Two coils, often of different phases, share each slot of a 380 V motor, and something must part them and shut the slot toward the rotor. Along the slot's middle, measured from the motor's axis, the mouth is 3 mm wide from 51 to 53.5 mm and then flares to 6 mm at 55.6; the floor lies at 75.6, and the lined coils leave just over 1 mm between them. The iron is 176 mm long, the coils turn back beyond both its ends, where the next metal stands 14 mm away, and the winding, which is soaked in resin afterwards, runs at about 140 °C; 28,800 pieces a year go in from the end of the closed slot.

The section is the same from end to end, so this is an extruded profile, sawn to length. PPS with 40% glass insulates and keeps its shape at 140 °C.

A head and a web make a T. The head fills the flare with 0.05 mm of play on each side and widens from 2.9 to 5.9 mm, so it can't drop through the mouth onto the rotor. It starts at 53.5 mm and leaves the mouth itself empty. The web is 1 mm thick, which is what the coils leave, and ends 0.05 mm short of the floor.

At 198 mm the piece stands 11 mm out of the iron at each end, so the web goes on parting the coils where they turn. The resin then bonds it to the liners.

The model, in build123d:

```python
"""Slot wedge."""

import math
from build123d import *

class R(float):
    """A corner of an outline that is rounded to this radius; a plain number there is a chamfer."""


def polar(radius, angle):
    return radius * math.cos(math.radians(angle)), radius * math.sin(math.radians(angle))


def turned_by(point, angle):
    c, s = polar(1, angle)
    return point[0] * c - point[1] * s, point[0] * s + point[1] * c


def corners(outline):
    """The outline with its corners broken, as (x, y, r): r is the radius of the arc that ends there, positive to the left."""
    path = []
    for k, (x, y, *edge) in enumerate(outline):
        if not edge:
            path.append((x, y, 0))
            continue
        here = Vector(x, y)
        back, ahead = ((Vector(*outline[i % len(outline)][:2]) - here).normalized() for i in (k - 1, k + 1))
        size, radius = edge[0], 0
        if isinstance(size, R):
            size, radius = size / math.tan(math.radians(back.get_angle(ahead)) / 2), math.copysign(size, ahead.cross(back).Z)
        start, end = here + back * size, here + ahead * size
        path += [(start.X, start.Y, 0), (end.X, end.Y, radius)]
    return path


def drawn(outline, plane=Plane.XY):
    """The sketch inside a closed outline of (x, y) or (x, y, chamfer or R) corners."""
    path = corners(outline)
    with BuildSketch(plane) as sketch:
        with BuildLine():
            for (*start, _), (*end, radius) in zip(path[-1:] + path, path):
                if radius:
                    RadiusArc(tuple(start), tuple(end), -radius)
                elif math.dist(start, end) > 1e-6:
                    Line(tuple(start), tuple(end))
        make_face()
    return sketch.sketch


STATOR_BORE = 102
SLOTS = 12
SHEET_T, SHEETS = 0.5, 352
STACK_L = SHEET_T * SHEETS
TOOTH_W, SHOE_AT, SHOE_L, SLOT_FLOOR, SLOT_MOUTH = 15, 54.5, 4, 73, 3
WEDGE_WEB, WEDGE_PLAY, WEDGE_OVERHANG = 1, 0.05, 11  # the web runs on between the end turns
WEDGE_L = STACK_L + 2 * WEDGE_OVERHANG


def beside_middle(x, off):
    """The point at this X that lies off the middle of the slot, toward the tooth on +X."""
    return x, x * math.tan(math.pi / SLOTS) - off / math.cos(math.pi / SLOTS)


def across_slot(point):
    """The same point on the next tooth's side of the slot."""
    return turned_by((point[0], -point[1]), 360 / SLOTS)


def slot_mouth(inset=0):
    """One side of a slot's mouth, set in by inset: from within the bore to its throat, and out to the lip of the shoe."""
    return [*[turned_by((at, inset - SLOT_MOUTH / 2), 180 / SLOTS) for at in (STATOR_BORE / 2 - 1, STATOR_BORE / 2 + 2.5)], (SHOE_AT, TOOTH_W / 2 + SHOE_L + inset)]


def wedge_outline():
    """A head that shuts the slot's mouth, on a web that parts the two coils down to the slot's floor."""
    half = [*slot_mouth(WEDGE_PLAY)[1:], beside_middle(SHOE_AT, WEDGE_WEB / 2), beside_middle(SLOT_FLOOR - WEDGE_PLAY, WEDGE_WEB / 2)]
    return [*half, *map(across_slot, half[::-1])]


with BuildPart() as wedge:
    extrude(drawn(wedge_outline()), WEDGE_L, dir=(0, 0, 1))

result = wedge.part
```
